Inside a small robot car a radio receiver lies on a flat saddle plate and must stay there when the car bumps into things. This part holds it down.

Measured from the saddle's top face and the receiver's centreline:
- Receiver: 42 wide, 14 high, 36 long, 16 g, upper edges rounded.
- It is plugged into an upright adapter board at its front face. The board's lower edge stands in a slot of the saddle, which keeps the receiver from sliding lengthwise.
- Saddle: 3 thick, 72 wide, with M3 holes at 26.5 either side of the centreline for screws from below. Those holes lie 7.5 mm behind the receiver's front face and 16 mm ahead of the saddle's rear edge.
- Two other screw heads, 5.6 across, lie 9 mm further back, 30.5 either side.
- A ribbon cable crosses 24 mm above the saddle.
- Unplugging the receiver's cable pulls it up with perhaps 20 N, 4 mm ahead of its front face.

Pupils fit it with a screwdriver; the receiver must come out again. One a car, 2,000 a year.

A strap over the receiver is enough, and a flat one needs no tool. I laser-cut a portal from 5 mm acrylic. At that thickness its feet can hold M3 nuts in T-slots, and the screws come up through the saddle.

The opening is 42.4 wide, which leaves 0.2 a side, and 14 high, the receiver's own height, so nominally no play is left above it.

The legs are 10.8 wide, which keeps at least 2.4 mm of web on each side of the nut pockets. The beam over the receiver is 6 high. The cable pulls ahead of it, so the receiver tips about the saddle's rear edge and lifts the beam's front edge with 20 × 27.5 / 18.5, or 30 N. Pulled up with that in the middle, it sees 30 × 42.4 / 4 over 5 × 6² / 6, or 11 MPa, against about 70 at which acrylic breaks.

That makes it 64 by 20, with 4 mm left under the ribbon. The upper corners are rounded to 4 mm.

The model, in build123d:

```python
"""Receiver bridge. It straddles the receiver and keeps it down on the saddle.

Drawn flat: x runs across from the receiver's centreline, y is the height above the saddle's top face.
"""

import math
from build123d import *

UPRIGHT = 5                       # plates that stand and trap nuts
PLAY = 0.4
NUT_AF, NUT_H = 5.5, 2.4
NUT_SEAT = 2.1                    # from the plate's edge to the nut
NUT_POCKET = (NUT_AF + 0.3, NUT_H + 0.3)
T_SLOT, T_SLOT_R = (3.2, 5.5), 0.4
RECEIVER = (36, 42, 14)
BRIDGE_W = 64
BRIDGE_H = 20
BRIDGE_SCREW_Y = 26.5
SIDES = (1, -1)


def round_corners(sketch, points, radius):
    fillet([v for v in sketch.vertices() if any(math.dist((abs(v.X), abs(v.Y)), (abs(x), abs(y))) < 0.01 for x, y in points)], radius)


def t_slot():
    """Slot and nut pocket in an upright; the screw enters at the origin and runs toward -y."""
    with BuildSketch(mode=Mode.PRIVATE) as slot:
        Rectangle(*T_SLOT, align=(Align.CENTER, Align.MAX))
        with Locations((0, -NUT_SEAT)):
            Rectangle(*NUT_POCKET, align=(Align.CENTER, Align.MAX))
        fillet(slot.vertices().group_by(Axis.Y)[0], T_SLOT_R)
        round_corners(slot, [(NUT_POCKET[0] / 2, NUT_SEAT + NUT_POCKET[1])], T_SLOT_R)
    return slot.sketch


with BuildPart() as plate:
    with BuildSketch() as outline:
        Rectangle(BRIDGE_W, BRIDGE_H, align=(Align.CENTER, Align.MIN))
        round_corners(outline, [(BRIDGE_W / 2, BRIDGE_H)], 4)
        Rectangle(RECEIVER[1] + PLAY, RECEIVER[2], align=(Align.CENTER, Align.MIN), mode=Mode.SUBTRACT)
        with Locations(*[Location((s * BRIDGE_SCREW_Y, 0), 180) for s in SIDES]):
            add(t_slot(), mode=Mode.SUBTRACT)
    extrude(amount=UPRIGHT)

result = plate.part
```
